On a desk lamp, this member carries the head out from the tilt joint and hides two 1.9 mm leads. Distances run from the pivot. Its inner end screws into an M12 x 1 socket between 6.5 and 17.5 mm. At 204 mm it meets the flat end of a swivel, 13 mm across, joined by an M10 x 1 nipple that reaches 13.5 mm back into it. A friction joint has to hold the member's weight, so every gram counts. Misuse puts 20 N at 310 mm, square to its length. The lamp is used indoors, and we make 20,000 a year.

Weight decides the metal: in aluminium tube, 12 mm outside and 9 inside, the arm weighs 26 g, where steel would weigh 75.

The 9 mm bore is the core size of M10 x 1, so the outer end is tapped directly, 17 mm deep, which leaves run-out beyond the nipple. The inner end carries the M12 x 1 thread with a 0.6 mm lead chamfer. Bending is worst where that thread leaves the socket: 20 N x 292 mm gives about 93 MPa, a third of 6061-T6's yield.

The tube is sawn and faced to 197.5 mm. A 0.4 mm chamfer at the inner bore protects the leads where they enter. Powder coat covers it, with the threads masked.

The model, in OpenSCAD:

```openscad
// Arm; z counts from its inner end, 6.5 mm out from the pivot, toward the swivel.

$fn = 96;

DEBURR = 0.4;                       // where the leads enter a tube
LAMP_M = 10;
LEAD = 0.6;
TUBE_D = 12;
ARM_REACH = 204;
TUBE_BORE = 9;                      // the bore is the core size of M10 x 1
ARM_TAP = 17;
SOCKET_R = 6.5;
ARM_L = ARM_REACH - SOCKET_R;

eps = 0.01;

module tube() {
    cylinder(h = LEAD, r1 = TUBE_D / 2 - LEAD, r2 = TUBE_D / 2);
    translate([0, 0, LEAD])
        cylinder(h = ARM_L - LEAD, d = TUBE_D);
}

difference() {
    tube();

    // bore
    translate([0, 0, -eps])
        cylinder(h = ARM_L + 2 * eps, d = TUBE_BORE);

    // lamp thread
    translate([0, 0, ARM_L - ARM_TAP])
        cylinder(h = ARM_TAP + eps, d = LAMP_M);

    // deburred inner end
    translate([0, 0, -eps])
        cylinder(h = DEBURR + 2 * eps,
                 r1 = TUBE_BORE / 2 + DEBURR + eps,
                 r2 = TUBE_BORE / 2 - eps);
}
```
